A small actuator slides the outer sleeve of a fire nozzle along the jet. This part fixes the actuator to the nozzle body.

Datum: the jet's axis, and a shoulder of 98 mm diameter on the nozzle; z runs toward the mouth.

- Seat: 87.9 mm diameter, anodised aluminium, from z = 0. The sleeve comes back to z = 30 mm.
- The nozzle's screw threads stop at an unknown angle, so the actuator must be set to any angle afterwards and then held.
- Actuator: flat underside 69 mm from the jet's axis, push rod at 84 mm; two M5 screws 18 mm apart across the jet, at z = 10 mm, put in from outside.
- Reaction: 1.5 kN peak toward the shoulder, 400 N away from it.
- Spray and frost. Yearly need: 100.

The unknown thread angle rules out fixed holes in the nozzle, so this is a slit ring that turns freely and is then clamped. It is milled from 20 mm 6061 plate, because a foot and two ears stand out from the ring. Anodising suits it to the anodised body.

The bore is 88 mm, 0.1 over the seat. A 4 mm slit and one M5 screw close it. The large force pushes the collar against the shoulder, but it acts 84 mm from the axis, 35 mm outside the shoulder's edge, and so tips the collar with about 53 N m. The 400 N pull tips it as much about the shoulder's far edge. To hold either, the clamp must grip with about 1.1 kN along the jet. Tightened to 3 N m, the M5 screw pulls with about 3 kN, which grips with about 2.8 kN at a friction of 0.15, so the clamp holds both forces and the angle.

The foot is 30 mm wide and ends 69 mm from the axis, with M5 threads 13 mm deep. The rod runs 15 mm above it, so at 1.5 kN the two screws share about 2.3 kN of prying. The slit lies 46 degrees round from the foot, where the ears stay below the actuator and its screw can be reached. At 20 mm the collar leaves 10 mm to the sleeve.

The model, in FreeCAD:

```python
"""Actuator collar. Carries the actuator. It is turned to its angle once the nozzle's threads are tight, and then clamped."""

import math
import FreeCAD as App
import Part
from FreeCAD import Vector

PUSHER_R = 84
COLLAR_T, COLLAR_D, COLLAR_SLIT, COLLAR_SCREWS = 20, 97, 46, [(0, -9), (0, 9)]  # the slit's angle from the actuator
PITCH = {3: 0.5, 4: 0.7, 5: 0.8, 6: 1, 8: 1.25, 10: 1.5, 12: 1.5}  # M12 is a fine thread
CLEAR = {3: 3.4, 4: 4.5, 5: 5.5, 6: 6.6, 8: 9, 10: 11, 12: 12.5, 16: 16.5, 22: 22.5}


def holes(d, places, depth, direction):
    """Cylinders to cut, from each place along the direction."""
    return [Part.makeCylinder(d / 2, depth, place, direction) for place in places]


def tapped(d, places, depth, direction):
    """Blind threads, with their core drilled two pitches deeper."""
    return (holes(d, places, depth, direction)
            + holes(round(d - PITCH[d], 1), places, depth + 2 * PITCH[d], direction))


def at_slit(shape):
    """Turns a shape from the x axis to the slit's angle."""
    return shape.rotated(Vector(0, 0, 0), Vector(0, 0, 1), COLLAR_SLIT)


def upright_edges(shape, r_min, r_max):
    """The vertical edges whose distance from the axis is within the limits."""
    return [e for e in shape.Edges
            if e.BoundBox.ZLength > COLLAR_T / 2
            and r_min < math.hypot(e.CenterOfMass.x, e.CenterOfMass.y) < r_max]


COLLAR_TOP = Vector(PUSHER_R - 15, 0, COLLAR_T / 2)
COLLAR_EAR = Vector(COLLAR_D / 2 + 9, 10, COLLAR_T / 2)  # before its turn to the slit's angle


def collar_body():
    """A disc with the actuator's foot and the ears of its clamp screw."""
    disc = Part.makeCylinder(COLLAR_D / 2, COLLAR_T)
    foot = Part.makeBox(PUSHER_R - 15 - 40, 30, COLLAR_T, Vector(40, -15, 0))
    ears = at_slit(Part.makeBox(COLLAR_D / 2 + 16 - 40, 20, COLLAR_T, Vector(40, -10, 0)))
    body = disc.multiFuse([foot, ears]).removeSplitter()
    body = body.makeFillet(2, upright_edges(body, COLLAR_D / 2 + 10, PUSHER_R))
    return body.makeFillet(4.1, upright_edges(body, COLLAR_D / 2 - 0.01, COLLAR_D / 2 + 0.01))


bore = Part.makeCylinder(88 / 2, 3 * COLLAR_T, Vector(0, 0, -COLLAR_T))
slit = at_slit(Part.makeBox(40, 4, 3 * COLLAR_T, Vector(COLLAR_D / 2 - 20, -2, -COLLAR_T)))
screws = tapped(5, [COLLAR_TOP + Vector(0, -y, x) for x, y in COLLAR_SCREWS], 13, Vector(-1, 0, 0))
clamp = holes(CLEAR[5], [COLLAR_EAR], 10, Vector(0, -1, 0)) + holes(5, [COLLAR_EAR], 20, Vector(0, -1, 0))

part = collar_body()
for tool in [bore, slit] + screws + [at_slit(hole) for hole in clamp]:
    part = part.cut(tool)

result = part.removeSplitter()
Part.show(result)
```
